- First driver in a servo's gear train: passes 20 mN m at stall from a small motor and runs at 14,000 rpm or more.
- Heights count from the motor's front face.
- Shaft: 1.5 mm, 1.52 over its knurl, tip at 3.0 mm.
- Mating wheel: 47 teeth, module 0.3, 20 degree pressure angle, profile shift -0.10, at a centre distance of 8.5 mm; its teeth span 1.9 to 2.65 mm.
- The reduction wanted is about 5.2.
- Room: 4.8 mm across, from 0.8 to 3.2 mm high.
- Greased, inside a sealed case. 20,000 a year.

A reduction of 5.2 against 47 teeth asks for nine. So few teeth would be deeply undercut, so the profile is shifted out by 0.45 module, which also suits the 8.5 mm centres. The tips come to 3.5 mm across.

The tooth force is only 20 mN m / 1.37 mm = 15 N. Free-cutting brass C360 bears that, and it hobs cleanly from a drilled blank held on its bore.

The bore is 1.5 mm, so the shaft's knurl bites by 0.02 mm. Between bore and tooth roots there is under 0.4 mm of brass, which is why the press is kept light. A small countersink at one end leads the shaft in.

At 1.8 mm long, the pinion overlaps the wheel's 0.75 mm face at both sides, and the grip is longer. It is pressed on flush with the shaft's tip, so that it stands from 1.2 to 3.0 mm. That height is held to 0.1 mm, since the room's roof is only 0.2 mm above it.

CAD program (CadQuery, mm):

```python
"""Motor pinion. z = 0 is its outer end, flush with the shaft's tip, and z runs toward the motor; the countersunk end goes onto the shaft first."""

import math
import cadquery as cq

pressure_angle, backlash = 20.0, 0.025
addendum, dedendum, root_fillet = 0.9, 1.2, 0.38  # in modules; cut short, the tips keep a land of 0.33 module


def involute(angle):
    return math.tan(angle) - angle


motor_pinion = (0.3, 9, 0.45)
pinion_h = 1.8
pinion_bore = 1.5
pinion_mouth = 0.1


def polar(radius, angle):
    return radius * math.cos(angle), radius * math.sin(angle)


def tip_radius(gear):
    module, teeth, shift = gear
    return module * (teeth / 2 + shift + addendum)


def spur_outline(gear, thin=backlash / 2):
    """Involute teeth with filleted roots, the first one on +x; thin is this gear's share of the backlash."""
    module, teeth, shift = gear
    angle, tip, rho = math.radians(pressure_angle), tip_radius(gear), root_fillet * module
    base, root = module * teeth / 2 * math.cos(angle), tip - (addendum + dedendum) * module

    def half(radius):
        return (math.pi / 2 + 2 * shift * math.tan(angle) - thin / module) / teeth + involute(angle) - involute(math.acos(base / radius))

    # the fillet's centre lies at the angle foot; it meets the flank below the base circle, where the flank is radial
    start = math.sqrt((root + rho) ** 2 - rho ** 2)
    foot = half(base) + math.asin(rho / (root + rho))
    middle = base + 0.4 * (tip - base)
    pitch = 2 * math.pi / teeth
    outline = cq.Workplane("XY").moveTo(*polar(root, foot - pitch))
    for here in (k * pitch for k in range(teeth)):
        outline = (
            outline
            .threePointArc(polar(root, here - pitch / 2), polar(root, here - foot))
            .tangentArcPoint(polar(start, here - half(base)), relative=False)
            .lineTo(*polar(base, here - half(base)))
            .threePointArc(polar(middle, here - half(middle)), polar(tip, here - half(tip)))
            .threePointArc(polar(tip, here), polar(tip, here + half(tip)))
            .threePointArc(polar(middle, here + half(middle)), polar(base, here + half(base)))
            .lineTo(*polar(start, here + half(base)))
            .tangentArcPoint(polar(root, here + foot), relative=False)
        )
    return outline.close()


result = (
    spur_outline(motor_pinion)
    .extrude(pinion_h)
    .faces(">Z")
    .workplane(origin=(0, 0, pinion_h))
    .cskHole(pinion_bore, pinion_bore + 2 * pinion_mouth, 90)
)
```
